A cover for the two pivots of a robot's left suspension; it swings ±20° with the rocker.
- Datum: the rocker's pivot axis; y rearward, z up, x from the robot's middle.
- Rocker's hub: 52 mm across, with an M4 thread in its top at x 204. Four bolt heads stand out of the front arm's face, at x 228, within 52 mm of width.
- The front arm, x 218.5 to 228, leaves forward. It has an M4 thread at y −34, z −4.
- Rear arm: outer face at x 159.5.
- Second pivot at y 125, z −20. Its bogie, x 228 to 237.5, swings ±35°. The pivot's housing swings with it, fills x 162 to 228 and is up to 80 mm across.
- Cables and their plugs pass in from the front, at x below 186.
- The body's skirt is 74 mm above the pivot.
- The next cover ends at y −49.5.
- Keep out grit and fingers. Light knocks only; 100 a year.

Too many things move through this cover for a closed box. I make it a hood with a top, a front and an outer wall, 2 mm thick, open below, behind and toward the rear arm. Its openings differ on every side, so it is sintered from PA12 and painted; at 100 a year a mould wouldn't pay.

So it doesn't keep out grit and fingers from below or behind. A finger can still get over the bogie's short arm, where the gap under the wall closes from 48 mm at rest to 8 mm at 35° and would crush it. A closed hood would block the bogie. To leave a finger the 25 mm it needs, the opening in the wall would have to rise 17 mm, to within 5 mm of the top, and the roof's rear would lose the wall that stiffens it. So I ask the next cover's designer for a 40 mm warning sign for crushed hands on that cover's outer face, in sight between the wheels. A sign warns but doesn't guard: whether the robot may run with this gap is for the lead engineer to decide.

The skirt limits the height. The top is 54 mm above the pivot and falls away toward the rear. At 20° that slope comes nearly level and stays about 1.6 mm under the skirt.

In the outer wall a round-topped gate clears the rocker's bolts, and a wider one lets the bogie swing. A notch in the front passes the arm, and another the cables and plugs.

By themselves, the two gates would leave a tongue of wall hanging between them, 9 mm wide, 2 mm thick and 43 mm long before it widens. At 48 MPa it would break under 48 × 6 / 43 = 7 N at its tip, so a light knock would be too much for it. The wall between the gates therefore ends at z 15. The stub that is left is 13 mm wide at its tip and 30 mm wide 10 mm further up, where it is weakest: it takes 48 × 20 / 10 = 96 N at its tip.

A 12 mm pillar stands on the hub, its foot hollowed to the hub's curve, so that the long top screw clamps solid plastic and doesn't pull the roof in. A second screw, into the front arm, stops the hood from turning.

CAD program (build123d, mm):

```python
"""Left rocker cover.

The origin is on the ground in the robot's middle plane: the brief's datum, the rocker's pivot axis, lies at y 15, z 130.
"""

from functools import cache
from build123d import *

ARM_PLATE = 9.53
CLEAR = {3: 3.4, 4: 4.5, 5: 5.5, 6: 6.6, 12: 12.3, 16: 16.2, 22: 22.3}
ROAD_TYRE_D = 190
BOGIE_AXLES = [(y, ROAD_TYRE_D / 2) for y in (75, 315)]
ROCKER_PIVOT = (15, 130)
BOGIE_X = 228
FRONT_ARM_X = BOGIE_X - ARM_PLATE
ARM_END_R = 19
HOOD_WALL = 2
HOOD_X = BOGIE_X + HOOD_WALL
HOUSING_X, HOUSING_Y, HOUSING_EDGE_R, HOUSING_HEM = 163, (-34, 144), 12, 88
HOUSING_VIEW = [(HOUSING_Y[0], 40, 0), (170, 40, 0), (170, 151, 0), (76, 184, 60), (HOUSING_Y[0], 184, 24)]
HOUSING_ARM_GATE, HOUSING_BOGIE_GATE, HOUSING_PORT = 156, 162, ((0, 186), 178, 6)  # the heights of two openings, and the way for plugs and cables
HOUSING_TONGUE_END = 145  # between the two gates the outer wall ends here, before it narrows to a weak tongue
HOUSING_SIDE_SCREW = (-19, 126)
HOUSING_TOP_SCREW = (204, ROCKER_PIVOT[0])
HOUSING_PILLAR_D = 12
PIVOT_FLANGE_D = 52
ROCKER_HUB_D = PIVOT_FLANGE_D
WALL = 3
SKIRT_Z = 204


def span(xs, ys, zs):
    """A block between two values on each axis."""
    return Solid.make_box(*(abs(b - a) for a, b in (xs, ys, zs)), Plane((min(xs), min(ys), min(zs))))


def bore(points, d, start, end, plane=Plane.XY, mode=Mode.SUBTRACT):
    """Round holes at points of a plane, between two distances from it."""
    with Locations(*[Location(plane) * Pos(u, v, (start + end) / 2) for u, v in points]):
        Cylinder(d / 2, abs(end - start), mode=mode)


def boss(points, d, start, end, plane=Plane.XY):
    bore(points, d, start, end, plane, Mode.ADD)


def rounded(points, radius):
    with BuildSketch() as outline:
        Polygon(*points, align=None)
        fillet(outline.vertices(), radius)
    return outline.sketch


def pad(us, vs, radius):
    """A rounded rectangle between two values on each axis."""
    return rounded([(us[0], vs[0]), (us[1], vs[0]), (us[1], vs[1]), (us[0], vs[1])], radius)


def either(half, middle=0):
    return middle - half, middle + half


def shell_of(body, region, inset=0, wall=WALL):
    """The part of a body's skin that lies in a region."""
    with BuildPart() as shell:
        add(region)
        add(body(inset), mode=Mode.INTERSECT)
        add(body(inset + wall), mode=Mode.SUBTRACT)
    return shell.part


def cornered(corners, inset=0):
    """An outline from corners (u, v, radius) that run anticlockwise, drawn in by the inset."""
    spots = [Vector(u, v) for u, v, _ in corners]
    with BuildSketch() as outline:
        Polygon(*spots, align=None)
        for spot, (_, _, radius) in zip(spots, corners):
            if radius:
                fillet(outline.vertices().sort_by_distance(spot)[0], radius)
        if inset:
            offset(amount=-inset, kind=Kind.INTERSECTION)
    return outline.sketch


def gate(us, top, radius):
    """An opening that runs out through a hood's lower edge."""
    return pad(us, (0, top), radius)


def housing_body(inset):
    with BuildPart() as body:
        with BuildSketch(Plane.YZ):
            add(cornered(HOUSING_VIEW, inset))
        extrude(amount=HOOD_X - inset)
        fillet([edge for edge in body.edges().group_by(Axis.X)[-1] if edge.center().Z > 50 and edge.center().Y < HOUSING_Y[1]], HOUSING_EDGE_R - inset)
    return body.part


@cache
def make_left_rocker_cover():
    """It spans both pivots, from the rear arm out to the bogie. A pillar stands on the rocker's hub."""
    top = HOUSING_VIEW[-1][1]
    with BuildPart() as cover:
        add(shell_of(housing_body, span((HOUSING_X, 2 * HOOD_X), (-100, HOUSING_Y[1]), (HOUSING_HEM, SKIRT_Z)), wall=HOOD_WALL))
        add(span((BOGIE_X, HOOD_X), (HOUSING_Y[0], ROCKER_PIVOT[0]), (HOUSING_HEM, HOUSING_ARM_GATE)))  # along the arm its wall runs on, flush with the arm cover
        with BuildSketch(Plane.YZ.offset(FRONT_ARM_X)):  # the rocker's bolts, and the bogie's swing
            add(gate(either(ROCKER_HUB_D / 2 + 1, ROCKER_PIVOT[0]), ROCKER_PIVOT[1] + ROCKER_HUB_D / 2 + 1, ROCKER_HUB_D / 2))
            add(gate((BOGIE_AXLES[0][0] - ARM_END_R - 5, 200), HOUSING_BOGIE_GATE, 20))
        extrude(amount=20, mode=Mode.SUBTRACT)
        add(span((FRONT_ARM_X, 2 * HOOD_X), (ROCKER_PIVOT[0], BOGIE_AXLES[0][0]), (0, HOUSING_TONGUE_END)), mode=Mode.SUBTRACT)  # the tongue between the gates
        add(span((FRONT_ARM_X - 0.5, BOGIE_X), (-50, 0), (0, HOUSING_ARM_GATE)), mode=Mode.SUBTRACT)
        with BuildSketch(Plane.XZ):
            add(gate(*HOUSING_PORT))
        extrude(amount=50, mode=Mode.SUBTRACT)
        boss([HOUSING_TOP_SCREW], HOUSING_PILLAR_D, ROCKER_PIVOT[1] + ROCKER_HUB_D / 2 - 2, top - 1)
        bore([ROCKER_PIVOT], ROCKER_HUB_D, 0, FRONT_ARM_X, Plane.YZ)
        bore([HOUSING_TOP_SCREW], CLEAR[4], HOUSING_HEM, top)
        bore([HOUSING_SIDE_SCREW], CLEAR[4], FRONT_ARM_X, HOOD_X, Plane.YZ)
    return cover.part


result = make_left_rocker_cover()
```
